- One of two upright side plates that hold the camera in a quadcopter's nose.
- Datum: Y to the tail from the aircraft's centre, height from the floor plate's upper face.
- It stands between the floor and a top plate 28 mm above it, both 2 mm thick. The floor has a slot 9.1 x 1.6 mm centred on Y = -88. The top plate has two slots 5.1 x 1.6 mm, at Y = -92 and -67.
- The camera hangs on one M2 screw a side, 14 mm up. The pilot sets its tilt, and its position from Y = -94 to -90.
- A post of 3 mm radius stands at Y = -101, almost in line with the plate.
- Load: a 30 g camera at 8 g, about 2.4 N.
- No loose fasteners other than the camera's.
- 3,000 a year.

With 2.4 N to carry, the slots set the thickness: 1.5 mm phenolic laminate, routed, has 0.1 mm of play in them. The plate needs no screws. One 9 mm tab below and two 5 mm tabs above locate it, and the top plate traps it.

The tabs are 1.9 mm long, so they end just inside the 2 mm plates. A 1.2 mm round relief at each side of a tab clears the corner, and the plate's edge can sit flat on the floor and under the top.

The front edge is at Y = -97.5, half a millimetre behind the post. The lower rear corner is cut away on a slope, because only the top has a slot back there, and a triangular window takes out more mass.

The camera screw runs in a level slot 6.5 x 2.2 mm, which gives 4.3 mm of travel and lets the camera tilt about the screw.

The model, in build123d:

```python
"""Camera plate. Flat: x runs from nose to tail, y up from the bottom plate."""

from build123d import *

PLATE_T = 2
CAMERA_T = 1.5
M2_CLEAR = 2.2
STANDOFF_L = 28
CAMERA_FRONT, CAMERA_HEEL, CAMERA_BACK, CAMERA_KNEE = -97.5, -79, -62.5, 23
CAMERA_WINDOW = [(-86.5, 23.5, 1), (-84, 2.5, 1), (-67, 23.5, 1)]
CAMERA_SLOT = (-92, 14, 6.5)  # for the M2 side screws of a camera up to 22 mm wide: x, height, length
TOP_TABS, TOP_TAB_L = (-92, -67), 5
FOOT_TAB, FOOT_TAB_L = -88, 9
TAB_SHORT = 0.1
TAB_RELIEF = 1.2


def outline(corners):
    """A face from corners (x, y, radius)."""
    with BuildSketch(mode=Mode.PRIVATE) as sketch:
        with BuildLine():
            FilletPolyline([c[:2] for c in corners], radius=[c[2] for c in corners], close=True)
        make_face()
    face = sketch.sketch.face()
    return face if face.normal_at().Z > 0 else -face


tabs = [(y, STANDOFF_L, TOP_TAB_L) for y in TOP_TABS] + [(FOOT_TAB, 0, FOOT_TAB_L)]
with BuildPart() as plate:
    with BuildSketch():
        add(outline([(CAMERA_FRONT, 0, 0.5), (CAMERA_HEEL, 0, 1.5), (CAMERA_BACK, CAMERA_KNEE, 5),
                     (CAMERA_BACK, STANDOFF_L, 0.5), (CAMERA_FRONT, STANDOFF_L, 0.5)]))
        for x, y, length in tabs:
            with Locations((x, y)):
                Rectangle(length, 2 * (PLATE_T - TAB_SHORT))
                with GridLocations(length + TAB_RELIEF, 0, 2, 1):
                    Circle(TAB_RELIEF / 2, mode=Mode.SUBTRACT)
        add(outline(CAMERA_WINDOW), mode=Mode.SUBTRACT)
        with Locations(CAMERA_SLOT[:2]):
            SlotOverall(CAMERA_SLOT[2], M2_CLEAR, mode=Mode.SUBTRACT)
    extrude(amount=CAMERA_T)

result = plate.part
```
